On a therapy glove for the left hand, the thumb's side of the index knuckle needs a soft cover that joins the cuff and leaves the finger free to bend 70°. Measured in the plane of that side, with x toward the fingers and z out of the back of the hand, the cuff ends in a step: at x 62 mm from z 11 down to -9, then at x 54 down to z -28. The knuckle lies near x 70, z 7, and the cover should reach at least 20 mm past it; it is worn against the skin for hours, and 20,000 are needed a year.

A flat piece is enough here, because soft cloth follows the side of the hand by itself. I die-cut it from 2 mm faced neoprene.

The rear edge copies the cuff's step, 62 mm above z -9 and 54 mm below, so the two meet along one seam. The front reaches x 97, which is 27 mm past the knuckle. Nothing ties that end to the finger, so the cover does not hold the bend back.

The lower front edge slopes from x 74, z -28 up to x 93, z -11, leaving an opening beside the index. Its two corners have 4 mm radii, so an overlock stitch can run along it and up the front without a sharp turn. The stitch ends just short of the upper front corner, at x 97, z 15.5, which has no radius.

CAD program (FreeCAD, mm):

```python
"""Knuckle side."""

import FreeCAD as App
import Part
from FreeCAD import Vector

CLOTH = 2
RIM_X = 54
BACK_X = 62
CUFF_SEAM_Z = -9
SIDE_PANEL = [(BACK_X, 11, 0), (BACK_X, CUFF_SEAM_Z, 0), (RIM_X, CUFF_SEAM_Z, 0), (RIM_X, -28, 0), (74, -28, 4), (93, -11, 4), (97, 15.5, 0), (74, 15, 0)]  # x, z, radius


def pattern(corners):
    """A flat piece from its corners: x, y and radius."""
    points = [Vector(x, y, 0) for x, y, radius in corners]
    outline = Part.makePolygon(points + points[:1])
    piece = Part.Face(outline).extrude(Vector(0, 0, CLOTH))
    for x, y, radius in corners:
        if radius:
            middle = Vector(x, y, CLOTH / 2)
            edges = [e for e in piece.Edges if e.CenterOfMass.distanceToPoint(middle) < 1e-4]
            piece = piece.makeFillet(radius, edges)
    return piece


panel = pattern(SIDE_PANEL)

result = panel
Part.show(result)
```
